Liquid tank for a spraying drone: 30 L of pesticide, lifted straight up and out for rinsing. Datum: the middle of its support plane; x across, y rearward, z up.
- It rests on two padded bars at z 0, x ±149.5, each 20 mm wide and 200 mm long.
- Below them it hangs between beams with faces at x ±137. Rails at its four corners have 45° flanks through x ±134, y ±100.5 and x ±118, y ±116.5.
- Walls stand at y −157 and +168. Behind y +24 there is a plate at z −380.
- Two screw caps, one toward each side: 110.2 mm bore, right-hand thread of 6 mm pitch standing 2.5 mm inward, gasket 86 to 108 mm. A 79 mm strainer with an 84 mm rim hangs in each mouth.
- A welded HDPE drain fitting, 24.6 mm spigot, enters from below at y −68.
- 2 g in gusts. 500 a year.

The drain fitting is welded on, so the tank is HDPE too, which also stands up to pesticide. Rotational moulding makes the hollow body in one piece with both threaded necks, from a mould that 500 a year can pay for.

The belly, 260 × 250 mm, has 7 mm to each beam, and 4 mm at its side ribs. Its corners are cut 24 mm at 45°, so that it can shift 3.5 mm before a rail stops it, which allows for shrinkage and swelling. Above the bars it widens to 384 × 298 mm, and these shoulders carry it. At 2 g, 32 kg puts 628 N on 8,000 mm², only 0.08 MPa. Bending is the harder test: 314 N a side, 21 mm out from the belly's wall, bends a strip 200 mm long and 3.5 mm thick with 6.6 N m, which makes 16 MPa. HDPE yields at 20 to 30 MPa, so the shoulders survive a gust, but with little to spare. A full tank at rest still bends them at 8 MPa, twice the 4 MPa or so that suits a lasting load, since HDPE creeps, and the wetting agents in pesticide can crack it under stress. So the walls must grow inward to 5 mm, with more powder in the same mould. That adds 1 kg; 324 N a side, 22 mm out, then makes 8.5 MPa in a gust and 4.3 MPa at rest.

Walls are drawn at 3.5 mm, with a shallow outward rib on each side against bulging. The floor falls 9.5° from both sides to a level strip with the drain hole. The necks, 104 mm with an 80 mm mouth, lean 9.5° outward toward whoever fills them. The room inside is about 34 L, and 33 L with 5 mm walls.

CAD program (FreeCAD, mm):

```python
"""Tank. Both necks and their threads are moulded with it. The brief's datum lies at (0, -90, 612) here; the axes point the same way."""

import math
import FreeCAD as App
import Part
from FreeCAD import Vector

EAST, WEST, AFT, FORE, UP, DOWN = (Vector(*v) for v in ((1, 0, 0), (-1, 0, 0), (0, 1, 0), (0, -1, 0), (0, 0, 1), (0, 0, -1)))
BOTH = (1, -1)


def sin(degrees):
    return math.sin(math.radians(degrees))


def cos(degrees):
    return math.cos(math.radians(degrees))


def tan(degrees):
    return math.tan(math.radians(degrees))


TANK_X, TANK_FRONT, TANK_BACK, TANK_BOTTOM, TANK_SHOULDER, TANK_TOP = 130, -215, 35, 240, 612, 747
TANK_WIDE, TANK_OVER, TANK_CROWN, TANK_EAVES, TANK_BROW, TANK_CORNER = 192, 24, 52, 700, 696, 24
TANK_PITCH, TANK_R, TANK_HEAD_R, TANK_COVE, TANK_WALL, DENT_R = 9.5, 12, 16, 6, 3.5, 4
TANK_Y = (TANK_FRONT + TANK_BACK) / 2
TURRET_D, TURRET_TOP, TURRET_R, TURRET_FLANKS, TURRET_FOOT = 126, 4, 5.5, (2, 54), 672  # the shoulders under the fillers; their outer and inner flanks, from the upright
FILLER_X, FILLER_Z, FILLER_BORE, FILLER_NECK, FILLER_H, FILLER_R = 124, 745, 80, 104, 29, 5.5
FILLER_PITCH = 6
RIDGE_H = 2.5
RIDGE_FOOT = 3.8
RIDGE_TIP = 1.2
RIDGE_Z = 14.5
RIDGE_ARC = (-45, 440)
OUTLET_Y = -158
OUTLET_HOLE = 25


def outline(corners):
    """A closed wire in XY through corners (u, v), or (u, v, radius) where one is rounded."""
    points = [Vector(c[0], c[1], 0) for c in corners]
    stops = []
    for i, corner in enumerate(corners):
        point = points[i]
        if len(corner) == 3:
            radius = corner[2]
            back = (points[i - 1] - point).normalize()
            ahead = (points[(i + 1) % len(points)] - point).normalize()
            half = back.getAngle(ahead) / 2
            setback = radius / math.tan(half)
            middle = point + (back + ahead).normalize() * (radius / math.sin(half) - radius)
            stops.append((point + back * setback, middle, point + ahead * setback))
        else:
            stops.append((point,))
    edges = []
    for i, stop in enumerate(stops):
        edges.append(Part.LineSegment(stops[i - 1][-1], stop[0]).toShape())
        if len(stop) == 3:
            edges.append(Part.Arc(*stop).toShape())
    return Part.Wire(edges)


def turned(profile):
    """A solid of revolution about z, from corners (radius, z)."""
    face = Part.Face(outline(profile))
    face.rotate(Vector(0, 0, 0), EAST, 90)
    return face.revolve(Vector(0, 0, 0), UP, 360)


def beyond(foot, normal):
    """A block that fills the space on the far side of a plane."""
    size = 3000
    block = Part.makeBox(size, size, size, Vector(-size / 2, -size / 2, 0))
    return block.transformed(App.Placement(foot, App.Rotation(UP, normal)).toMatrix())


def facetted(facets, middle, radius, inset=0):
    """A convex body round middle, alike on both sides of x = 0. Each facet is given by three corners; edges have radius."""
    core = Part.makeBox(900, 900, 900, Vector(*middle) - Vector(450, 450, 450))
    for corners in facets:
        foot, normal = facet_plane(corners, middle)
        foot = foot - normal * radius
        for s in BOTH if abs(normal.x) > 1e-6 else (1,):
            core = core.cut(beyond(Vector(s * foot.x, foot.y, foot.z), Vector(s * normal.x, normal.y, normal.z))).Solids[0]
    rounded = core.makeOffsetShape(radius - inset, 0.0001, inter=True, join=0)
    return Part.Solid(rounded.Shells[0])


def facet_plane(corners, middle):
    """A point on a facet and its normal, outward."""
    a, b, c = (Vector(*p) for p in corners)
    normal = (b - a).cross(c - a).normalize()
    return a, normal * math.copysign(1, normal.dot(a - Vector(*middle)))


def square_to(axis, value):
    """The three corners of a facet square to an axis."""
    return [tuple(value if k == "xyz".index(axis) else p[k - (k > "xyz".index(axis))] for k in range(3)) for p in ((0, 0), (1, 0), (0, 1))]


TANK_BELLY = [
    square_to("x", TANK_X), square_to("y", TANK_FRONT), square_to("y", TANK_BACK), square_to("z", TANK_BOTTOM), square_to("z", TANK_SHOULDER + 50),
    [(40, 0, TANK_BOTTOM), (40, 9, TANK_BOTTOM), (TANK_X, 0, TANK_BOTTOM + (TANK_X - 40) * tan(TANK_PITCH))],  # the floor falls to the outlet
    [(0, TANK_FRONT, 260), (TANK_X, TANK_FRONT, 290), (0, TANK_FRONT + 30, TANK_BOTTOM)],
    [(0, TANK_BACK, 260), (TANK_X, TANK_BACK, 290), (0, TANK_BACK - 30, TANK_BOTTOM)],
    *([(TANK_X - TANK_CORNER, y, 0), (TANK_X - TANK_CORNER, y, 9), (TANK_X, y + s * TANK_CORNER, 0)] for y, s in ((TANK_FRONT, 1), (TANK_BACK, -1))),  # the corners that the rails guide
]
HEAD_ENDS = ((TANK_FRONT - TANK_OVER, 1), (TANK_BACK + TANK_OVER, -1))
TANK_HEAD = [
    square_to("x", TANK_WIDE), *(square_to("y", y) for y, _ in HEAD_ENDS), square_to("z", TANK_SHOULDER), square_to("z", TANK_TOP),
    [(TANK_CROWN, 0, TANK_TOP), (TANK_CROWN, 9, TANK_TOP), (TANK_WIDE, 0, TANK_EAVES)],
    *([(0, y, TANK_BROW), (9, y, TANK_BROW), (0, y + s * 66, TANK_TOP)] for y, s in HEAD_ENDS),
    *([(TANK_WIDE - 46, y, 0), (TANK_WIDE - 46, y, 9), (TANK_WIDE, y + s * 70, 0)] for y, s in HEAD_ENDS),
    *([(TANK_WIDE - 46, y, TANK_BROW - 24), (TANK_WIDE, y + s * 70, TANK_BROW - 8), (TANK_CROWN + 30, y + s * 40, TANK_TOP - 26)] for y, s in HEAD_ENDS),
]
FILLERS = [App.Placement(Vector(s * FILLER_X, TANK_Y, FILLER_Z), App.Rotation(AFT, s * TANK_PITCH)) for s in BOTH]
TANK_RIBS = [*(((0, y, 448), way, 44, 244, 4) for y, way in ((TANK_FRONT, AFT), (TANK_BACK, FORE))), *(((s * TANK_X, TANK_Y, 436), WEST * s, 70, 268, 3) for s in BOTH)]


def dent(at, way, width, height, depth, inset):
    sections = []
    for rise in (0, depth + 1):
        grow = rise + inset * tan(22.5)
        u, v, radius = width / 2 + grow, height / 2 + grow, 8 + grow
        section = outline([(-u, -v, radius), (u, -v, radius), (u, v, radius), (-u, v, radius)])
        section.translate(Vector(0, 0, rise))
        sections.append(section)
    hollow = Part.makeLoft(sections, True, True)
    hollow = hollow.makeFillet(DENT_R + inset, [e for e in hollow.Edges if abs(e.CenterOfMass.z) < 0.01])
    floor = App.Placement(Vector(*at) - way * (depth + inset), App.Rotation(UP.cross(way), UP, way, "ZXY"))
    return hollow.transformed(floor.toMatrix())


def turret(inset):
    """The right filler's shoulder, a cone that leans outward, and the neck on it."""
    outer, inner = TURRET_FLANKS
    lean, spread, place = (inner - outer) / 2, (inner + outer) / 2, FILLERS[0]
    flank = TURRET_D * cos(inner - TANK_PITCH) / sin(2 * spread)  # from the deck's outer edge to the cone's tip
    tip = place.multVec(Vector(TURRET_D / 2, 0, TURRET_TOP)) + Vector(-sin(outer), 0, cos(outer)) * flank
    length, neck, root = 3 * flank, FILLER_NECK / 2 - inset, TURRET_TOP + 2.5 - inset * tan(22.5)
    stand = App.Placement(tip, App.Rotation(AFT, lean)) * App.Placement(Vector(0, 0, -inset / sin(spread)), App.Rotation(UP, 180))
    shoulder = turned([(0, 0), (length * tan(spread), -length), (0, -length)]).transformed(stand.toMatrix())
    shoulder = shoulder.cut(beyond(place.multVec(Vector(0, 0, TURRET_TOP - inset)), place.Rotation.multVec(UP))).Solids[0]
    deck = max((f for f in shoulder.Faces if isinstance(f.Surface, Part.Plane)), key=lambda f: f.CenterOfMass.z)
    shoulder = shoulder.makeFillet(TURRET_R - inset, deck.Edges)
    shoulder = shoulder.cut(beyond(Vector(0, 0, TURRET_FOOT), DOWN))
    spout = turned([(0, -10), (neck + 3, -10), (neck + 3, root - 3), (neck, root, DENT_R + inset), (neck, FILLER_H - inset, FILLER_R - inset), (0, FILLER_H - inset)])
    return shoulder.fuse(spout.transformed(place.toMatrix())).Solids[0]


def ridge(foot, way, z, start, end):
    """A stretch of right-hand thread between two angles. It stands on the radius foot, outward (way = 1) or inward, and passes z at the angle 0."""
    low, sunk = z + FILLER_PITCH * start / 360, (RIDGE_FOOT + (RIDGE_FOOT - RIDGE_TIP) / RIDGE_H) / 2
    section = [(foot - way, -sunk), (foot + way * RIDGE_H, -RIDGE_TIP / 2), (foot + way * RIDGE_H, RIDGE_TIP / 2), (foot - way, sunk)]
    profile = Part.makePolygon([Vector(u, 0, v) for u, v in section + section[:1]])
    path = Part.Wire(Part.makeHelix(FILLER_PITCH, FILLER_PITCH * (end - start) / 360, foot))
    stretch = path.makePipeShell([profile], True, True)
    return stretch.transformed(App.Placement(Vector(0, 0, low), App.Rotation(UP, start)).toMatrix())


def inner_edges(face):
    """The edges of the openings in a face."""
    return [e for w in face.Wires if not w.isSame(face.OuterWire) for e in w.Edges]


def tank_body(inset):
    """The tank's outside, or its room."""
    belly = facetted(TANK_BELLY, (0, TANK_Y, 450), TANK_R, inset)
    head = facetted(TANK_HEAD, (0, TANK_Y, 680), TANK_HEAD_R, inset)
    body = belly.fuse(head).Solids[0]
    under = [f for f in body.Faces if len(f.Wires) > 1 and abs(f.CenterOfMass.z - TANK_SHOULDER - inset) < 0.01][0]
    body = body.makeFillet(TANK_COVE + inset, inner_edges(under))
    body = body.multiFuse([dent(*row, -inset) for row in TANK_RIBS]).Solids[0]
    walls = [f for f in body.Faces if isinstance(f.Surface, Part.Plane) and len(f.Wires) > 1 and abs(f.normalAt(0, 0).z) < 0.01]
    body = body.makeFillet(DENT_R + inset, [e for wall in walls for e in inner_edges(wall)])
    right = turret(inset)
    body = body.multiFuse([right, right.mirror(Vector(0, 0, 0), EAST)]).Solids[0]
    if not inset:
        thread = ridge(FILLER_NECK / 2, 1, RIDGE_Z, *RIDGE_ARC)
        body = body.multiFuse([thread.transformed(place.toMatrix()) for place in FILLERS]).Solids[0]
    return body


tank = tank_body(0).cut(tank_body(TANK_WALL))
for place in FILLERS:
    bore = Part.makeCylinder(FILLER_BORE / 2, 4 * TANK_WALL, Vector(0, 0, FILLER_H - 2 * TANK_WALL))
    tank = tank.cut(bore.transformed(place.toMatrix()))
tank = tank.cut(Part.makeCylinder(OUTLET_HOLE / 2, 4 * TANK_WALL + 0.5, Vector(0, OUTLET_Y, TANK_BOTTOM - 0.5)))

result = tank
Part.show(result)
```
